Inside a robot's tower, a computer (120 wide, 150 high, 46 deep, 1.25 kg) and a radio switch (120 x 80 x 30, 0.38 kg) must stand one above the other, facing rearward, so that a fitter can unscrew them through a hatch and draw them out. From the deck's top face at the robot's centre, in mm with x rearward, both units lie against the plane x 70, each on two M4 screws at y ±66, the computer's at z 132 and the switch's at z 272; the deck has M5 threads at x 22 and 54, y ±96, and cables cross that plane about z 32. The foot must pass an opening of y ±110, bumps reach 3 g, the space is dry, and 100 a year are wanted.

Two light units in a dry space need little: one folded sheet of 2 mm 5052, left bare.

An upright web, 164 mm wide and reaching 332 mm above the deck, carries both units. Its two side cheeks are 60 mm deep at the foot, where the bending is greatest, and taper to 24 mm at the top. Feet 24 mm wide turn outward to y ±106 and so pass the opening.

At 3 g forward the computer pushes 37 N at 132 mm and the switch 11 N at 272 mm, together 7.9 N m. The foot screws stand 32 mm apart along x, so each of two takes about 125 N, which M5 carries easily.

The units' screws run into press-in nuts, in 5.4 mm holes, so a fitter at the hatch needs only one tool. A window of 110 x 24 at z 32 lets the cables through the web.

CAD program (OpenSCAD, mm):

```openscad
// Rack. x and y are the brief's; z is measured from the road, 368 below the deck's top face.

$fn = 96;
eps = 1;

CLEAR_5 = 5.5;  // clearance hole, ISO 273 medium
CLINCH_4 = 5.4;  // self-clinching nut: hole
SKIN = 2;
DECK_TOP = 368;
RACK_XS = [10, 70];
RACK_Y = 82;
RACK_TOP = 700;
RACK_FOOT = 24;
RACK_SCREWS = [for (x = [22, 54], j = [-1, 1]) [x, j * (RACK_Y + 14)]];
COMPUTER = [120, 150, 46];  // it is unscrewed and drawn out through the hatch
COMPUTER_Z = 500;
SWITCH = [120, 80, 30];  // so is this
SWITCH_Z = 640;
UNIT_EAR = 12;

function unit_screws(size, z) = [for (i = [-1, 1]) [i * (size[0] + UNIT_EAR) / 2, z]];

RACK_NUTS = concat(unit_screws(COMPUTER, COMPUTER_Z), unit_screws(SWITCH, SWITCH_Z));

front = RACK_XS[0];
back = RACK_XS[1];
foot = DECK_TOP + SKIN;

function arc(centre, r, from, to) =
    let (step = sign(to - from) * 360 / $fn)
    [for (a = [from : step : to]) centre + r * [cos(a), sin(a)]];

module rounded(size, radius) {
    offset(r = radius)
        square([size[0] - 2 * radius, size[1] - 2 * radius], center = true);
}

// Plan of the channel's bends, filled out to a radius about their centres
module bent(radius) {
    offset(r = radius)
        translate([front - SKIN, -(RACK_Y - 2 * SKIN)])
            square([back - front - SKIN, 2 * (RACK_Y - 2 * SKIN)]);
}

// Web and cheeks, bent to an inside radius of SKIN
module channel() {
    intersection() {
        translate([0, 0, foot])
            linear_extrude(RACK_TOP - foot + eps)
                difference() {
                    bent(2 * SKIN);
                    bent(SKIN);
                }
        rotate([90, 0, 0])
            linear_extrude(2 * RACK_Y + 2 * eps, center = true)
                polygon([
                    [front, foot + 6],
                    [back + eps, foot + 6],
                    [back + eps, RACK_TOP],
                    [back - RACK_FOOT, RACK_TOP],
                    [front, foot + 38]
                ]);
    }
}

// Foot at +y, with its bend and the lower edge of the cheek
module rack_foot() {
    centre = [RACK_Y + SKIN, foot + SKIN];

    // The bend stops where the cheek turns into the web
    translate([front, 0, 0])
        rotate([90, 0, 90])
            linear_extrude(back - 2 * SKIN - front)
                polygon(concat(
                    [[RACK_Y - SKIN, foot + 38]],
                    arc(centre, 2 * SKIN, 180, 270),
                    [[RACK_Y + RACK_FOOT, DECK_TOP], [RACK_Y + RACK_FOOT, foot]],
                    arc(centre, SKIN, 270, 180),
                    [[RACK_Y, foot + 38]]
                ));

    translate([front, RACK_Y + SKIN, DECK_TOP])
        cube([back - front, RACK_FOOT - SKIN, SKIN]);
}

module rack() {
    difference() {
        union() {
            channel();
            rack_foot();
            mirror([0, 1, 0]) rack_foot();
        }

        for (p = RACK_SCREWS)
            translate([p[0], p[1], DECK_TOP])
                cylinder(d = CLEAR_5, h = 8, center = true);

        for (p = RACK_NUTS)
            translate([back - SKIN, p[0], p[1]])
                rotate([0, 90, 0])
                    cylinder(d = CLINCH_4, h = 8, center = true);

        translate([back, 0, DECK_TOP + 32])
            rotate([90, 0, 90])
                linear_extrude(8, center = true)
                    rounded([110, 24], 8);
    }
}

rack();
```
